Closes a drone battery's case for good, against spray. The case's tray is PC-ABS V0, 50 mm wide and 181.5 mm long, with 1.2 mm walls and a flat rim. Origin: middle of the front edge, on the rim; y aft, z up.

- Above, the airframe leaves 1.8 mm over the rim.
- Front: the tray's wall is notched from the rim down, 13.4 mm wide, for the nose of a socket whose top is at z -1.9. The socket's body, y 1.3 to 9.3, has its top at z -0.9 and must not lift. The socket is bedded in neutral silicone, which also fills the notch round its nose.
- Cells end at y 170, with their top at z -1.7. Nothing may press on them.
- Behind them stands a gauge board, 40 x 15 mm, centred at x 1. Its cell-side face is at y 174, its top at z -2.7.
- A button on the board, at x 16, z -10.2, is pushed toward the cells with 5 N; the board must not give.
- 5,000 a year.

A permanent, tight joint between two plastic parts points to ultrasonic welding, which works best between like materials, so the lid is PC-ABS V0 as well. The plate is 1.2 mm thick, within the 1.8 mm available. A ridge 0.3 mm high runs round its underside above the tray's wall; the weld melts it, and the lid sinks onto the rim. Four short lips, 2 mm deep, locate the lid inside the walls.

The button's push must not reach the cells. A bulkhead 1.3 mm thick hangs down 0.2 mm behind them, and ribs bridge from it to the gauge board. One rib stands at x 16, straight behind the button, so the 5 N goes into the bulkhead. Two small fingers also hold the board's top edge down.

At the front, a tab closes most of the notch above the socket's nose, and a cross rib behind it keeps the socket's body from lifting. Once the lid is welded, the tab stops 0.1 mm above the nose and 0.2 mm short of the notch at each side. The weld can't shut these gaps, so the socket's silicone must fill them to keep out spray.

CAD program (build123d, mm):

```python
"""Battery lid, before welding, in the airframe's coordinates: the brief's origin lies at (0, -64, 84.2), with the axes the same way."""

from build123d import *

FINE_DRAFT = 0.75
LEAST_DRAFT = 0.6
WALL = 1.6
RIB = 1.2
PLAY = 0.2
BELLY_Z = 63.5
FRAME_Z = 86
PCB_T = 1.6
PACK_W, PACK_FRONT, PACK_END, PACK_WALL, PACK_NOSE = 50, -64, 117.5, 1.2, 2
PACK_Z, PACK_TOP, DIRECTOR = BELLY_Z + WALL + PLAY, FRAME_Z - 0.3, 0.3
CELLS, CELLS_Y = (46, 154, 16), 29  # the welded case leaves them 1.7 mm, a tenth, to swell, and 0.5 at each side
XT60 = (15.5, 8)
XT60_NOSE = (13, 6, 7)
XT60_Z = 79.3
WEB = 1.3
GAUGE_BOARD, GAUGE_X = (40, 15), 1
GAUGE_BUTTON = 16
GAUGE_RIBS = (-10.6, 11.1)
GAUGE_Z = PACK_Z + PACK_WALL + GAUGE_BOARD[1] / 2
SWITCH_H = 5.5
OVERLAY_Y = PACK_END - 0.3
GAUGE_Y = OVERLAY_Y - 0.05 - SWITCH_H - PCB_T


def both_sides(half):
    return half + [(-x, y, r) for x, y, r in reversed(half) if x]


def rectangle(x0, x1, y0, y1, r=0):
    return [(x0, y0, r), (x1, y0, r), (x1, y1, r), (x0, y1, r)]


def outline(corners, z=0, inset=0):
    """A plan through corners (x, y, radius) at height z, drawn in by inset."""
    area = sum(a[0] * b[1] - b[0] * a[1] for a, b in zip(corners, corners[1:] + corners[:1]))
    with BuildSketch() as plan:
        Polygon(*[c[:2] for c in corners[::1 if area > 0 else -1]], align=None)
        for x, y, r in corners:
            if r:
                fillet(plan.vertices().sort_by_distance((x, y, 0))[0], r)
        if inset:
            offset(amount=-inset, kind=Kind.INTERSECTION)
    return Pos(0, 0, z) * plan.sketch


def block(x0, x1, y0, y1, root, tip, draft=FINE_DRAFT, mode=Mode.ADD):
    """A rib, pad or pocket that narrows from the height root to the height tip."""
    extrude(outline(rectangle(x0, x1, y0, y1), root), amount=tip - root, taper=draft, mode=mode)


def across_x(points, x0, x1, mode=Mode.ADD):
    """A section (y, z) carried from x0 to x1."""
    with BuildSketch(Plane.YZ.offset(x0)) as section:
        Polygon(*points, align=None)
    extrude(section.sketch, amount=x1 - x0, dir=(1, 0, 0), mode=mode)


PACK_PLAN = both_sides([(PACK_W / 2 - PACK_NOSE, PACK_FRONT, 2), (PACK_W / 2, PACK_FRONT + 2 * PACK_NOSE, 2), (PACK_W / 2, PACK_END, 2)])
PACK_SEAM = PACK_TOP - PACK_WALL - DIRECTOR

plug, under, cells_end = PACK_FRONT + PACK_WALL, PACK_TOP - PACK_WALL, CELLS_Y + CELLS[1] / 2
with BuildPart() as lid:
    extrude(outline(PACK_PLAN, under), amount=PACK_WALL)
    # The energy director, as it is before the weld melts it and the lid sinks onto the tray's rim
    extrude(outline(PACK_PLAN, under, 0.2), amount=-DIRECTOR, taper=45)
    extrude(outline(PACK_PLAN, PACK_SEAM, 0.7), amount=DIRECTOR, taper=45, mode=Mode.SUBTRACT)
    across_x([(PACK_FRONT, PACK_TOP), (PACK_FRONT, PACK_TOP - PACK_WALL / 2), (PACK_FRONT + PACK_WALL, PACK_TOP)], -PACK_W / 2, PACK_W / 2, Mode.SUBTRACT)
    block(-XT60_NOSE[0] / 2, XT60_NOSE[0] / 2, PACK_FRONT, plug - 0.1, under, XT60_Z + XT60_NOSE[1] / 2 + 0.1 + DIRECTOR, 0)
    block(-5, 5, plug + 4, plug + 5, under, XT60_Z + XT60[1] / 2 + DIRECTOR, 0)  # holds the socket down
    inside = PACK_W / 2 - PACK_WALL - 0.1
    for s in (1, -1):  # lips that locate it for the weld
        for y in (plug + 2 * PACK_NOSE, PACK_END - 11):
            block(s * (inside - 1), s * inside, y, y + 8.5, under, under - 2, 0)
    # A bulkhead ends the cells' room, and its ribs back the gauge board against the button's push
    block(GAUGE_X - GAUGE_BOARD[0] / 2, GAUGE_X + GAUGE_BOARD[0] / 2 - 2, cells_end + PLAY, cells_end + PLAY + WEB, under, GAUGE_Z - 2, LEAST_DRAFT)
    for x in (GAUGE_RIBS[0], GAUGE_BUTTON):
        block(x - WEB / 2, x + WEB / 2, cells_end + 0.8, GAUGE_Y - 0.05, under, GAUGE_Z - 2, LEAST_DRAFT)
        block(x - RIB / 2 + 0.1, x + RIB / 2 - 0.1, GAUGE_Y - 1, GAUGE_Y + PCB_T, under, GAUGE_Z + GAUGE_BOARD[1] / 2 + DIRECTOR, 0)

result = lid.part
```
